A round steel tray under a welding table catches hot spatter and dropped bosses. It needs a raised edge, at least 12 mm high, that is also safe to brush with a hand.

Datum: the tray's centre, on its upper face. The tray is 3 mm mild steel, 752 mm across. A support beam lies on that face and runs out toward +y, 50.8 mm to each side of the centre line. It ends at an upright plate whose front face is at y = 375.2 mm and which reaches 78 mm to each side. Both rise well above the edge you are designing, and the tray is lifted into place from below, so keep clear of them. Stay within a radius of 381 mm, the table's rim above. There is no set load beyond dropped parts. Yearly need: 25.

A round tube gives height, stiffness and a smooth edge in one piece. I take S235 tube, 16 mm outside with a 2 mm wall, which welds to the tray and stands spatter. It is rolled to a centre-line radius of 372 mm, 23 times its diameter, so it bends without kinking.

At that radius the tube's outside reaches 380 mm, inside the 381 mm limit. It touches the tray 4 mm in from the edge, which leaves a ledge for an outside weld.

The ring cannot close, because the beam and its plate are in the way. It covers 338° and leaves 11° open on each side of +y. The ends then clear the beam by nearly 19 mm and the plate by 2 mm. The plate decides the gap: below about 9° a side, the tube would run into it.

The gap leaves two open ends within a hand's reach. Sawn and no more, they are square and sharp, and not safe to brush. So their edges are rounded by 0.5 mm, inside and out, before the tube is welded on; 1 mm of the 2 mm wall stays flat between the two roundings.

The model, in build123d:

```python
"""Tray rim.

The origin is the ring's centre at the tube's mid-height, 8 mm above the tray's upper face.
The gap is drawn beside +x; turn the rim by +101 degrees about z to centre it on +y.
"""

from build123d import *

RIM_D = 16
RIM_WALL = 2
RIM_R = 372
RIM_GAP = 11
RIM_EDGE = 0.5  # rounding of the sawn ends
CUT = Mode.SUBTRACT

with BuildPart() as rim:
    with BuildSketch(Plane.XZ):
        with Locations((RIM_R, 0)):
            Circle(RIM_D / 2)
            Circle(RIM_D / 2 - RIM_WALL, mode=CUT)
    revolve(axis=Axis.Z, revolution_arc=360 - 2 * RIM_GAP)
    fillet([edge for end in rim.faces().filter_by(GeomType.PLANE) for edge in end.edges()], RIM_EDGE)  # inside and out

result = rim.part
```
